- Job: the inboard half of a drone arm's folding joint. The outer arm swings 0 to 90° about a vertical pin and must stop at 90°.
- Datum: middle of the meeting face, x outboard, z up, mm.
- Arm tube: 30 square, corner radius 4, from inboard, ending at x -5. An 8.5 thick lead bundle passes through its middle.
- Pin: 5 diameter at (0, 24), with an 8 mm head below. The other half's knuckle is 20 high over its bushes, and its side face lies 7 from the pin.
- Lock lever: pivots at x 17, z 20.5. Its 5 mm roller shuts at x -11.5, z 20.5 and must ride up and hook as the arm opens. The lever is 28 wide inside.
- Adjustable stop for the opened arm, at 0°: M4 at y -11, z 11.
- Safety catch: turns on an M3 shoulder screw at x -27, seat z 20.5, held by an M4 x 9 ball plunger.
- Leg saddle: 34 wide, floor at z -17, two M3 cross bolts at x -26, z ±8.
- Load: 46 N upward, 156 outboard. 480 a year, outdoors.

Thrust puts 46 N x 0.156 m = 7.2 N m through this joint, and the pin's two bores must line up. I mill it from 6061-T6 bar in five set-ups and ream both lugs in line in one of them.

The body is a 34 mm square block, 33 long, which fills the leg saddle. Its 30.2 mm socket leaves 0.1 mm a side for glue and 1.9 mm walls. A 5 mm end wall stops the tube and carries the M4 stop screw. Its 20 mm bore has a 1 mm chamfer at the tube's end, so that the leads don't chafe. At the meeting face the same chamfer would end at y 11, toward the pin, and the hinge's relief begins at y 11.2. That would leave a sharp ridge, 0.2 mm wide, just where the leads bend as the arm folds. So the bore's edge and the relief's edge are both rounded there, to a 0.5 mm radius.

The lugs stand 20.2 mm apart, 0.2 more than the knuckle with its bushes. A flat on them at x 7 meets the other half's side face at exactly 90°.

On top, a 21 mm wide keeper, narrow enough to clear the relief's rounded edge, rises at 30° from z 17.5 to 22. The roller climbs it and drops behind its back face at x -9. Behind that stand a 9 mm post for the catch and a boss for the ball plunger.

The model, in OpenSCAD:

```openscad
// Fixed hinge.

$fn = 96;
eps = 0.01;

M3_CLOSE = 3.2;
TUBE = 30;
TUBE_CORNER = 4;
BOLT_Z = 8;  // each socket is bonded to its tube, and pegged above and below the middle
BLOCK = 34;
SOCKET_PLAY = 0.2;  // the play is the glue's gap
LEAD_IN = 0.5;
FIXED_L = 33;
END_WALL = 5;
CABLE_BORE = 20;
CABLE_CHAMFER = 1;
CABLE_ROUND = 0.5;  // on the edges at the meeting face that the leads bend over
FIXED_BOLT_X = -26;
PIN_Y = 24;
PIN_D = 5;
PIN_HEAD_D = 8;
LUG_R = 6.8;
LUG_ROOT = 12;
LUG_BLEND = 3.5;
KNUCKLE_H = 18;
RELIEF_R = 3;
RELIEF_CORNER = 3.2;
BUSH_T = 1;
KNUCKLE_PLAY = 0.2;
KEEPER_L = 9;
KEEPER_W = 21;
KEEPER_TOP = 22;
RAMP_FOOT = 17.5;
RAMP_ANGLE = 30;  // the shut lever rides up the ramp as the arm opens
STOP_AT = [-11, 11];
CATCH_X = -27;
CATCH_POST_D = 9;
CATCH_Z = 20.5;
CATCH_R = 5;
BOSS_GAP = 0.2;
BOSS_TOP = 26;
PLUNGER_Z = 22.6;
PLUNGER_D = 4;
PLUNGER_L = 9;
HALF = BLOCK / 2;
SOCKET = TUBE + SOCKET_PLAY;
LUG_Z = KNUCKLE_H / 2 + BUSH_T;
RELIEF_Y = PIN_Y - LUG_R - RELIEF_R;
RAMP_L = (KEEPER_TOP - RAMP_FOOT) / tan(RAMP_ANGLE);
BOSS_Y = CATCH_R + BOSS_GAP;
SIDES = [-1, 1];
gap = 2 * LUG_Z + KNUCKLE_PLAY;

function arc(centre, r, from, to) =
    let (n = ceil(abs(to - from) * $fn / 360))
    [for (i = [0:n]) let (a = from + (to - from) * i / n) centre + r * [cos(a), sin(a)]];

// The room for a 30 mm square tube, with its lead-in.
module socket_room(depth) {
    r = TUBE_CORNER + SOCKET_PLAY / 2;
    c = SOCKET / 2 - r;
    rotate([90, 0, 90]) {
        hull()
            for (x = SIDES, y = SIDES)
                translate([x * c, y * c, -eps])
                    cylinder(r = r, h = depth + eps);
        hull()
            for (x = SIDES, y = SIDES)
                translate([x * c, y * c, -eps])
                    cylinder(r1 = r + LEAD_IN + eps, r2 = r, h = LEAD_IN + eps);
    }
}

module bolt_holes(x) {
    for (s = SIDES)
        translate([x, 0, s * BOLT_Z])
            rotate([90, 0, 0])
                cylinder(d = M3_CLOSE, h = 2 * BLOCK, center = true);
}

// The way for the leads through an end wall, with both edges broken.
module cable_bore() {
    r = CABLE_BORE / 2;
    wide = r + CABLE_CHAMFER;
    rotate([0, 90, 0])
        rotate_extrude()
            polygon(concat(
                [[0, -END_WALL - eps], [wide + eps, -END_WALL - eps], [r, CABLE_CHAMFER - END_WALL]],
                arc([r + CABLE_ROUND, -CABLE_ROUND], CABLE_ROUND, 180, 90),
                [[r + CABLE_ROUND, eps], [0, eps]]
            ));
}

// The hinge half from above, lying toward -x.
module hinge_plan() {
    stop = PIN_Y - HALF;
    flank = atan2(PIN_Y + stop - HALF, LUG_ROOT - stop);
    round_y = RELIEF_Y - sqrt(pow(RELIEF_R + CABLE_ROUND, 2) - pow(CABLE_ROUND, 2));
    turn = acos(CABLE_ROUND / (RELIEF_R + CABLE_ROUND));
    polygon(concat(
        [[-FIXED_L, -HALF], [0, -HALF]],
        arc([-CABLE_ROUND, round_y], CABLE_ROUND, 0, turn),
        arc([0, RELIEF_Y], RELIEF_R, 180 + turn, 180),
        arc([0, RELIEF_Y], RELIEF_R, 180, 90),
        arc([0, PIN_Y], LUG_R, -90, 0),
        // the flat that the folded arm meets
        [[stop, PIN_Y + RELIEF_R], [stop, PIN_Y + stop], [-stop, PIN_Y + stop]],
        arc([-LUG_ROOT - LUG_BLEND * tan(flank / 2), HALF + LUG_BLEND], LUG_BLEND, flank - 90, -90),
        [[-FIXED_L, HALF]]
    ));
}

// the gap for the knuckle
module knuckle_gap() {
    translate([-FIXED_L, HALF, LUG_Z - gap])
        cube([2 * FIXED_L, BLOCK, gap]);
    translate([-RELIEF_R, RELIEF_Y, LUG_Z])
        rotate([-90, 0, 0])
            hull()
                for (x = [RELIEF_CORNER, BLOCK - RELIEF_CORNER], y = [RELIEF_CORNER, gap - RELIEF_CORNER])
                    translate([x, y, 0])
                        cylinder(r = RELIEF_CORNER, h = BLOCK);
}

// the keeper that the lever's roller climbs and drops behind
module keeper() {
    rotate([90, 0, 0])
        linear_extrude(KEEPER_W, center = true)
            polygon([
                [-KEEPER_L, HALF - eps], [0, HALF - eps], [0, RAMP_FOOT],
                [-RAMP_L, KEEPER_TOP], [-KEEPER_L, KEEPER_TOP]
            ]);
}

// the catch's seat, and the boss for its ball plunger
module catch_seat() {
    translate([CATCH_X, 0, HALF - eps]) {
        linear_extrude(CATCH_Z - HALF + eps) {
            circle(d = CATCH_POST_D);
            translate([-CATCH_POST_D / 2, 0])
                square([CATCH_POST_D, BOSS_Y + eps]);
        }
        translate([-CATCH_POST_D / 2, BOSS_Y, 0])
            cube([CATCH_POST_D, PLUNGER_L, BOSS_TOP - HALF + eps]);
    }
}

difference() {
    union() {
        linear_extrude(BLOCK, center = true)
            hinge_plan();
        keeper();
        catch_seat();
    }

    knuckle_gap();

    translate([CATCH_X, BOSS_Y - eps, PLUNGER_Z])
        rotate([-90, 0, 0])
            cylinder(d = PLUNGER_D, h = PLUNGER_L + 2 * eps);
    translate([CATCH_X, 0, TUBE / 2 - 1])
        cylinder(r = 1.5, h = CATCH_Z - TUBE / 2 + 1 + eps);

    translate([-FIXED_L, 0, 0])
        socket_room(FIXED_L - END_WALL);
    cable_bore();

    translate([-END_WALL - eps, STOP_AT[0], STOP_AT[1]])
        rotate([0, 90, 0])
            cylinder(r = 2, h = END_WALL + 2 * eps);
    bolt_holes(FIXED_BOLT_X);

    translate([0, PIN_Y, 0]) {
        translate([0, 0, -eps])
            cylinder(d = PIN_D, h = HALF + 2 * eps);
        translate([0, 0, -HALF - eps])
            cylinder(d = PIN_HEAD_D, h = HALF + eps);
    }
}
```
